This part holds a key switch on one side of a mobile robot and a charging socket on the other, each facing sideways. Datum: the chassis plate's top, below the device's centre and in line with the outer panel face; x outward, y left, z up.

- Both devices fit a standard 22 mm panel hole, centred at z = 31. Behind the panel they are 34 mm across and 30 mm deep, with leads out of the back. The thread is 12 mm long and the nut 5 mm thick.
- The plate doesn't reach the panel. Its edge runs at 45 degrees and crosses the centre line at x = -38; at y = -8 it is at x = -30, at y = 8 at x = -46.
- M4 threads in the plate at (-60, 8) and (-60, -8), driven from above.
- A cover's rim passes at z = 65.
- Plugging in or leaning on it: 100 N.
- Twenty needed yearly.

The panel stands 38 mm beyond the plate's edge, so the bracket is an angle with a long foot that reaches back over it. The foot is 70 mm long and its screws sit 60 mm behind the panel. There they are on solid plate, and also clear of the device's 30 mm body, so a driver comes straight down on them.

I cut it from 4 mm S235 and bend it once. Leaning on the panel with 100 N bends the foot at the plate's edge: 100 x 38 = 3,800 N mm on a 40 x 4 mm section is 36 MPa. The 12 mm thread still passes 4 mm of panel and a 5 mm nut.

The panel hole is 22.3 mm, centred 31 mm up, and its lower edge is well above the bend, so bending doesn't pull it oval. The upright ends at 49 mm, under the cover's rim. The foot's holes are 5.5 mm for M4 screws, which lets the panel be set straight.

CAD program (CadQuery, mm):

```python
"""Switch bracket."""

import cadquery as cq

CLEAR = {2: 2.4, 2.5: 2.9, 3: 3.4, 4: 4.5, 5: 5.5, 6: 6.6, 8: 9, 10: 11, 12: 12.5}
PANEL_HOLE = 22.3  # IEC 60947-5-1
ANGLE_T = 4
ANGLE_FOOT = 32
ANGLE_SCREW = (22, 8)
SWITCH_W = 40
SWITCH_FOOT = 70
SWITCH_H = 31

ANGLE_SCREWS = [(-ANGLE_SCREW[0], way * ANGLE_SCREW[1]) for way in (-1, 1)]
SWITCH_SCREWS = [(ANGLE_FOOT - SWITCH_FOOT + x, y) for x, y in ANGLE_SCREWS]


def angle_sheet(width, t, foot, height, holes, foot_holes):
    """An angle whose upright's outer face stands on x = 0. The foot's holes take M5, or leave room to set it on M4."""
    angle = (
        cq.Workplane("XZ")
        .moveTo(-foot, 0)
        .lineTo(-2 * t, 0)
        .tangentArcPoint((0, 2 * t), relative=False)
        .lineTo(0, height)
        .lineTo(-t, height)
        .lineTo(-t, 2 * t)
        .tangentArcPoint((-2 * t, t), relative=False)
        .lineTo(-foot, t)
        .close()
        .extrude(width / 2, both=True)
        .edges("|Z and <X")
        .fillet(4)
    )
    angle = angle.cut(cq.Workplane("XY").pushPoints(foot_holes).circle(CLEAR[5] / 2).extrude(t))
    for h, d in holes:
        angle = angle.faces(">X").workplane(origin=(0, 0, h)).hole(d, t)
    return angle


result = angle_sheet(SWITCH_W, ANGLE_T, SWITCH_FOOT, SWITCH_H + 18, [(SWITCH_H, PANEL_HOLE)], SWITCH_SCREWS)
```
